This is the moving core of a solenoid gas valve, 1,500 a year. It lifts the poppet 0.75 mm against springs of up to 10 N, in dry nitrogen at up to 10 bar.

Heights are from the top of a flat guide spring, on the axis, valve shut.

- Below: the spring's centre, to be clamped over 8 mm diameter only. The poppet's stud passes up through it to 7.85 mm: a 5.46 mm pilot, a 3.7 x 1 O-ring between 1.35 and 2.85 mm, then M5. A 3 mm closing spring stands on its tip.
- Around: a 15 mm bore. A split PTFE ring, 13 mm inside and 2 mm wide, guides the upper end.
- Inside: a fixed bellows foot, 7.5 mm in diameter, underside at 9.5 mm, non-magnetic. It is the upper stop. The bellows' upper collar, 8.47 mm in diameter and 3.6 mm inside, lies at 27.5 to 29 mm. It is of ferritic stainless 430, and is to be welded to the core.
- Above: a magnet pole with its face at 30.45 mm. Its rim, 12.9 mm inside, reaches down to 29.05 mm. Iron must never touch iron.

The core must carry flux, resist corrosion and accept a weld, so I choose ferritic stainless 430, turned and passivated.

At 14.5 mm diameter it leaves 0.25 mm of air in the bore. An 8 mm bore from the top houses the bellows, with a counterbore of 8.5 × 1.5 mm for the collar. The bore's floor is at 8.75 mm, so it meets the foot after exactly 0.75 mm, while 0.7 mm of air remains under the pole.

The top steps down to a nose 12.5 mm in diameter and 1.5 mm long, which enters the pole's rim with 0.2 mm all round. With the collar welded in, the guide ring's groove, at 24 to 26 mm, is the narrowest iron: 13 mm outside and 8 mm inside, 82 mm².

At the bottom, an 8 mm hub stands 0.5 mm proud, so it clamps the spring's centre and leaves the arms free. A 5.5 mm bore pilots the stud and squeezes its O-ring. Two flats, 13 mm across, hold the core while the poppet is screwed in.

The model, in OpenSCAD:

```openscad
/* Armature. */

$fn = 96;
eps = 0.01;

STROKE = 0.75;
HUB_D = 8;
HUB_H = 0.5;
POPPET_TAP = [5, 10.5, 4.2, 11];  // d, length, core, drilled
STUD_GLAND = [5.5, 3];  // diameter, length
STUD_MOUTH = 5.8;
STUD_MOUTH_ANGLE = 60;
ARMATURE_D = 14.5;
ARMATURE_L = 29;
NOSE_D = 12.5;
NOSE_L = 1.5;
ARMATURE_FLATS = [13, 4.5];  // across, length
GUIDE_ROOT = 13;
GUIDE_W = 2;
GUIDE_Z = 24;  // the ring's split vents the room above the armature
BELLOWS_L = 17;
BALANCE_BORE = 8;
COLLAR_D = 8.5;
COLLAR_T = 1.5;
PISTON_FOOT = 1;
BELLOWS_Z = ARMATURE_L - COLLAR_T - BELLOWS_L;
PISTON_Z = BELLOWS_Z - PISTON_FOOT;
BALANCE_FLOOR = PISTON_Z - STROKE;  // it stops on the piston's foot, which is not magnetic

// The face that a turned piece is revolved from, given as [diameter, z] corners.
module half_section(points) {
    polygon([for (p = points) [p[0] / 2, p[1]]]);
}

module groove(root, z0, z1) {
    rotate_extrude()
        half_section([[root, z0], [2 * root, z0], [2 * root, z1], [root, z1]]);
}

// A hole upwards from z = 0, open at the bottom.
module bore(d, depth) {
    translate([0, 0, -eps])
        cylinder(d = d, h = depth + eps);
}

module tapped(thread) {
    bore(thread[0], thread[1]);
    bore(thread[2], thread[3]);
}

module countersink(d, angle) {
    slope = tan(angle / 2);
    translate([0, 0, -eps])
        cylinder(r1 = d / 2 + eps * slope, r2 = 0, h = d / 2 / slope + eps);
}

gland = STUD_GLAND[0];
gland_l = STUD_GLAND[1];
flats = ARMATURE_FLATS[0];
flats_l = ARMATURE_FLATS[1];

difference() {
    rotate_extrude()
        half_section([
            [0, 0], [HUB_D, 0], [HUB_D + 1, HUB_H], [ARMATURE_D, HUB_H],
            [ARMATURE_D, ARMATURE_L - NOSE_L], [NOSE_D, ARMATURE_L - NOSE_L],
            [NOSE_D, ARMATURE_L], [0, ARMATURE_L]
        ]);

    groove(GUIDE_ROOT, GUIDE_Z, GUIDE_Z + GUIDE_W);

    tapped(POPPET_TAP);
    bore(gland - 0.2, gland_l + 0.5);
    bore(gland, gland_l);
    countersink(STUD_MOUTH, STUD_MOUTH_ANGLE);

    translate([0, 0, BALANCE_FLOOR])
        cylinder(d = BALANCE_BORE, h = ARMATURE_L - BALANCE_FLOOR + eps);
    translate([0, 0, ARMATURE_L - COLLAR_T])
        cylinder(d = COLLAR_D, h = COLLAR_T + eps);

    for (a = [90, 270])  // for a spanner
        rotate([0, 0, a])
            translate([flats / 2, -flats / 2, -eps])
                cube([flats, flats, flats_l + eps]);
}
```
